Where the factory's 6 mm air hose reaches a machine stand, a bulkhead union with an M14 x 1 thread and 17 mm hexagons has to be held so that a 100 N tug on the hose, straight away from the stand, ends in the frame and not in the air regulator behind. The union's axis is level and stands 35 mm above the top of a tie, a steel tube 150 mm square with 9 mm corner radii; the tie's upright rear wall has two M5 threads 30 mm apart, 65 mm below that axis. Thirty a year are needed, for a dry clean room.

All three holes face the same way, so a flat plate is enough and nothing has to be bent. It is laser cut from 3 mm S235, 50 x 95 mm with 6 mm corners, and painted.

The union's hole is 14.5 mm and sits 20 mm below the top edge, so the 17 mm hexagon and nut bear fully on the plate. Two 5.5 mm holes take the M5 screws, with 10 mm of plate below their centres to press against the tie.

The tug bends the plate most at the screws: 100 N x 65 mm = 6.5 N m. Across the holes 39 mm of width is left, and at 3 mm thick that gives about 111 MPa, under half the yield.

CAD program (FreeCAD, mm):

```python
"""Inlet bracket. Origin on the union's axis. It leads a pull on the shop's hose into the stand."""

import FreeCAD as App
import Part
from FreeCAD import Vector

CLEAR = {4: 4.5, 5: 5.5, 6: 6.6, 8: 9, 10: 11, 12: 13.5, 16: 18}
COVER_R = 6
INLET_W = 50
INLET_H = 95
INLET_T = 3
INLET_RISE = 20
INLET_HOLES = [(x, -65) for x in (-15, 15)]
UNION_PASS_D = 14.5

plate = Part.makeBox(INLET_W, INLET_H, INLET_T, Vector(-INLET_W / 2, INLET_RISE - INLET_H, 0))
corners = [e for e in plate.Edges if e.BoundBox.ZLength > INLET_T / 2]
plate = plate.makeFillet(COVER_R, corners)

holes = [Part.makeCylinder(UNION_PASS_D / 2, INLET_T + 2, Vector(0, 0, -1))]
for x, y in INLET_HOLES:
    holes.append(Part.makeCylinder(CLEAR[5] / 2, INLET_T + 2, Vector(x, y, -1)))
bracket = plate.cut(holes)

result = bracket
Part.show(result)
```
